This housing links a rover arm's elbow gear to the forearm and encloses the gear's motor. The elbow axis is y, the arm's middle plane y = 0, x runs along the forearm and z up.

- **Gear output:** face at y = −27, 44 mm pilot, eight M6 on a 54 mm circle. A fixed 85 mm ring lies just outside that face.
- **Gearmotor:** face at y = −18, 21 mm pilot, four M4 at x and z = ±13. Its 37 mm can stands upright at x = 9, y = 2; the brake on it ends at z = 118.
- **Forearm:** square tube, 67 mm inside, from x = 42, axis at z = 86. M4 side holes at x = 56 and 68, 25 mm above and below the axis. A rivet nut hangs 7 mm through its top wall at x = 68, y = 6.
- **Upper arm:** its end face sweeps the lower half, 48 mm from the axis.
- **Spare threads:** two M3 in the near face, y = −37.5, at x = −13, z = 55 and 110. They run through into the motor's room, so M3 × 6 screws blank them against sand.

Stay within y = ±37.5. Loads: 60 N m from the forearm, 176 N m peak torque. Sand. Two a year.

Gear, motor and forearm must stay in line, so one block of 6061-T6 is milled and anodised instead of joining plates.

Round the elbow the outline is a 46 mm radius, 2 mm clear of the upper arm. Above, it becomes a box about 69 mm wide that reaches z = 128, past the motor's brake.

An 87 mm recess takes the gear's fixed ring. Behind it a 9 mm web has the gear's pilot on one side, and on the other the gear screws' countersunk heads and the motor's pilot and threads. The room for the motor is milled from the far side, with 3 mm outer walls. Above the joint it goes deeper and leaves a 4 mm floor. Four M3 threads hold a lid over it.

The forearm slides on a 66.8 mm square spigot, 32 mm long. It is hollow, with 5 mm side walls for the M4 threads and a notch for the rivet nut.

The part in FreeCAD (millimetres):

```python
"""Elbow housing."""

import math
import FreeCAD as App
import Part
from FreeCAD import Vector

PITCH = {3: 0.5, 4: 0.7, 5: 0.8, 6: 1, 8: 1.25, 10: 1.5, 16: 1.5, 22: 1.5}
TAP_DRILL = {3: 2.5, 4: 3.3, 5: 4.2, 6: 5, 8: 6.8, 10: 8.5}
CLEAR = {3: 3.4, 4: 4.5, 5: 5.5, 6: 6.6}
SINK = 2.24  # ISO 10642 head, in diameters
LEAD_IN = 0.5
DRIVER_SCREWS = [(-10, -12), (26, -12)]
FOREARM_OFFSET = 86
OUTPUT_Z, OUTPUT_PCD, OUTPUT_PILOT, OUTPUT_SCREWS, WEB, RECESS_D = 39, 54, 44, 8, 9, 87
INPUT_SEAL = (15, 21, 3)
PILOT_PLAY = 0.02
WORM_PILOT = (INPUT_SEAL[1], 1.5)
WORM_SCREWS = [(x, y) for x in (-13, 13) for y in (-13, 13)]
PLATE_Y = -66
HOUSING_R = 46
ELBOW_PLUGS = [(-13, 55), (-13, 110)]
ARM_TUBE = 75
FORE_TUBE = 70
TUBE_WALL = 1.5
SPIGOT_PLAY = 0.2
ARM_SPIGOT, FORE_SPIGOT = (side - 2 * TUBE_WALL - SPIGOT_PLAY for side in (ARM_TUBE, FORE_TUBE))  # the forearm's spigot is milled to its tube's measured bore; ARM_SPIGOT only places the lid's seat
SPIGOT_LEAD = 1
OUTPUT_Y, NEAR_Y, COVER_Y = PLATE_Y + OUTPUT_Z, -ARM_TUBE / 2, ARM_SPIGOT / 2
HOUSING_WALL, ROOM_R, COVER_BOSS_R = 3, 9, 4
ELBOW_OUTLINE = [(-27, 0), (42, 0), (42, 122), (18, 128), (-27, 122)]
ELBOW_FILLET = 12
ELBOW_COVER_SCREWS = [(-29.5, -29.5), (29.5, -29.5), (-23, 118), (38, 118)]
FORE_TUBE_X = (42, 164)
FORE_SPIGOT_L, FORE_SCREWS_AT, FORE_SCREW_Z = 32, (14, 26), 25
ELBOW_DRIVER_AT = (78, 18)
Y = Vector(0, 1, 0)


def reach(start, length, angle):
    return start[0] + length * math.cos(math.radians(angle)), start[1] + length * math.sin(math.radians(angle))


def output_circle(level):
    start = 180 / OUTPUT_SCREWS
    spots = [reach((0, 0), OUTPUT_PCD / 2, start + 360 * k / OUTPUT_SCREWS) for k in range(OUTPUT_SCREWS)]
    return [(a, level, b) for a, b in spots]


def holes(body, points, normal, d, depth, lead_in=0):
    """Holes into a face that looks along normal."""
    inward = normal * -1
    body = body.cut([Part.makeCylinder(d / 2, depth, Vector(*p), inward) for p in points])
    if lead_in:
        body = body.cut([Part.makeCone(d / 2 + lead_in, d / 2, lead_in, Vector(*p), inward) for p in points])
    return body


def tapped(body, points, normal, m, depth):
    """Blind threads, drilled three pitches deeper."""
    body = holes(body, points, normal, m, depth)
    return holes(body, points, normal, TAP_DRILL[m], depth + 3 * PITCH[m])


def countersunk(body, points, normal, m, depth):
    return holes(body, points, normal, CLEAR[m], depth, (SINK * m - CLEAR[m]) / 2)


def rounded_bar(width, height, radius, length):
    """A bar along x from the forearm's root, with rounded long edges."""
    corner = Vector(FORE_TUBE_X[0], -width / 2, FOREARM_OFFSET - height / 2)
    bar = Part.makeBox(length, width, height, corner)
    return bar.makeFillet(radius, [e for e in bar.Edges if e.BoundBox.XLength > length / 2])


def spigot(side, radius, length):
    """A square plug for an arm tube, with a lead-in at its end."""
    plug = rounded_bar(side, side, radius, length)
    tip = FORE_TUBE_X[0] + length
    return plug.makeChamfer(SPIGOT_LEAD, [e for e in plug.Edges if e.CenterOfMass.x > tip - 0.01])


def output_seat(body):
    """Recess, pilot and screw holes for the gear, and the gearmotor's pilot bore and threads."""
    body = holes(body, [(0, NEAR_Y, 0)], Y * -1, RECESS_D, OUTPUT_Y - NEAR_Y)
    body = holes(body, [(0, OUTPUT_Y, 0)], Y * -1, OUTPUT_PILOT + 0.04, 2.3, LEAD_IN)
    body = holes(body, [(0, OUTPUT_Y + WEB, 0)], Y, WORM_PILOT[0] + PILOT_PLAY, WEB, 0.3)
    body = countersunk(body, output_circle(OUTPUT_Y + WEB), Y, 6, WEB)
    return holes(body, [(a, OUTPUT_Y, b) for a, b in WORM_SCREWS], Y * -1, 4, WEB)


def outline_fillet(x, y):
    """Points on the wall at x, mid-arc and on the round of the fillet between them."""
    cx = x + math.copysign(ELBOW_FILLET, x)
    cz = math.sqrt((HOUSING_R + ELBOW_FILLET) ** 2 - cx ** 2)
    centre = Vector(cx, y, cz)
    to_wall = Vector(x - cx, 0, 0).normalize()
    to_round = Vector(-cx, 0, -cz).normalize()
    middle = (to_wall + to_round).normalize()
    return [centre + way * ELBOW_FILLET for way in (to_wall, middle, to_round)]


def elbow_outline(y):
    left = outline_fillet(ELBOW_OUTLINE[0][0], y)
    right = outline_fillet(ELBOW_OUTLINE[1][0], y)
    top = [Vector(x, y, z) for x, z in ELBOW_OUTLINE[2:]]
    edges = [Part.Arc(left[2], Vector(0, y, -HOUSING_R), right[2]).toShape(),
             Part.Arc(right[2], right[1], right[0]).toShape()]
    edges += Part.makePolygon([right[0], *top, left[0]]).Edges
    edges.append(Part.Arc(left[0], left[1], left[2]).toShape())
    return Part.Face(Part.Wire(edges))


end = FORE_TUBE_X[0] + FORE_SPIGOT_L
housing = elbow_outline(NEAR_Y).extrude(Y * (COVER_Y - NEAR_Y))
housing = housing.fuse(spigot(FORE_SPIGOT, 4, FORE_SPIGOT_L)).removeSplitter()
housing = housing.cut(rounded_bar(FORE_SPIGOT - 10, FORE_SPIGOT - 6, 9, FORE_SPIGOT_L))
nut_x, nut_y = (a + b for a, b in zip(ELBOW_DRIVER_AT, DRIVER_SCREWS[0]))
housing = housing.cut(Part.makeBox(end - nut_x + 5, 14, FORE_TUBE / 2, Vector(nut_x - 5, nut_y - 7, FOREARM_OFFSET)))  # room for the driver's rivet nut

for floor, low in ((OUTPUT_Y + WEB, -HOUSING_R), (NEAR_Y + 4, HOUSING_R + 1)):
    room = elbow_outline(COVER_Y).makeOffset2D(-HOUSING_WALL)
    keep = [Part.makeCylinder(COVER_BOSS_R, 2, Vector(x, COVER_Y - 1, z), Y) for x, z in ELBOW_COVER_SCREWS]
    for solid in keep:
        room = room.cut(solid)
    room = room.cut(Part.makeBox(3 * HOUSING_R, 2, 3 * HOUSING_R,
                                 Vector(-1.5 * HOUSING_R, COVER_Y - 1, low - 3 * HOUSING_R)))
    room = room.Faces[0].makeOffset2D(-ROOM_R)
    room = room.Faces[0].makeOffset2D(ROOM_R)
    housing = housing.cut(room.Faces[0].extrude(Y * (floor - COVER_Y)))

housing = output_seat(housing)
housing = tapped(housing, [(x, COVER_Y, z) for x, z in ELBOW_COVER_SCREWS], Y, 3, 8)
housing = holes(housing, [(x, NEAR_Y, z) for x, z in ELBOW_PLUGS], Y * -1, 3, 5)
for side in (-1, 1):
    housing = holes(housing, [(FORE_TUBE_X[0] + off, side * FORE_SPIGOT / 2, FOREARM_OFFSET + z) for z in (-FORE_SCREW_Z, FORE_SCREW_Z) for off in FORE_SCREWS_AT], Y * side, 4, 9)

result = housing.removeSplitter()
Part.show(result)
```
